- Carries screw clamping through the root of a hollow quadcopter arm, so that its walls aren't crushed.
- Datum: the inner face of the arm's lower wall. The post stands there, passes out through the top wall and meets the body's roof plate 27 mm up.
- An M3 screw from below reaches 6 mm past the datum. Another from above reaches 6 mm below the roof. Either must come out alone.
- Each screw pulls 1,500 N; full thrust adds 200 N of shear, held by friction.
- Motor leads pass beside it, 4.5 mm from its axis.
- Needed: 2,400 a year.

Two screws that must come out separately call for a thread at each end, so this is a solid pillar and not a tube with one long bolt. It is turned from 6061-T6 bar, which gives square ends and an exact 27 mm length.

An 8 mm diameter leaves 0.5 mm to the leads. Outside the thread, and inside the 0.3 mm edge chamfer, each end face keeps about 36 mm². The 1,500 N clamp presses on it with some 42 MPa, well within the alloy's strength.

The M3 threads are 7.5 mm deep, more than the 6 mm that the screws enter, so neither screw bottoms. The drills stop at 10 mm, which leaves solid metal between the two holes.

CAD program (CadQuery, mm):

```python
"""Root post. One screw from below holds the arm on the bottom plate, and one from above holds the top plate."""

import cadquery as cq

SHEET = 2.5
M3 = 3
M3_CORE = 2.5
TUBE = 25
LEAD_GAP = 4
BAY_H = SHEET + TUBE + LEAD_GAP
TUBE_WALL = 2
ROOT_POST_D, ROOT_POST_L = 8, BAY_H - SHEET - TUBE_WALL
POST_THREAD = 7.5
POST_DRILL = 10
EDGE = 0.3


def tapped_hole(thread, drill):
    """A blind M3 hole that rises from z = 0 and ends in the drill's point."""
    return (
        cq.Workplane("XZ")
        .polyline([(0, 0), (M3 / 2, 0), (M3 / 2, thread), (M3_CORE / 2, thread), (M3_CORE / 2, drill), (0, drill + 0.3 * M3_CORE)])
        .close()
        .revolve(360, (0, 0, 0), (0, 1, 0))
    )


d = ROOT_POST_D
length = ROOT_POST_L

hole = tapped_hole(POST_THREAD, POST_DRILL)
post = (
    cq.Workplane("XY")
    .circle(d / 2)
    .extrude(length)
    .faces("|Z")
    .edges()
    .chamfer(EDGE)
    .cut(hole)
    .cut(hole.rotate((0, 0, 0), (1, 0, 0), 180).translate((0, 0, length)))
)

result = post
```
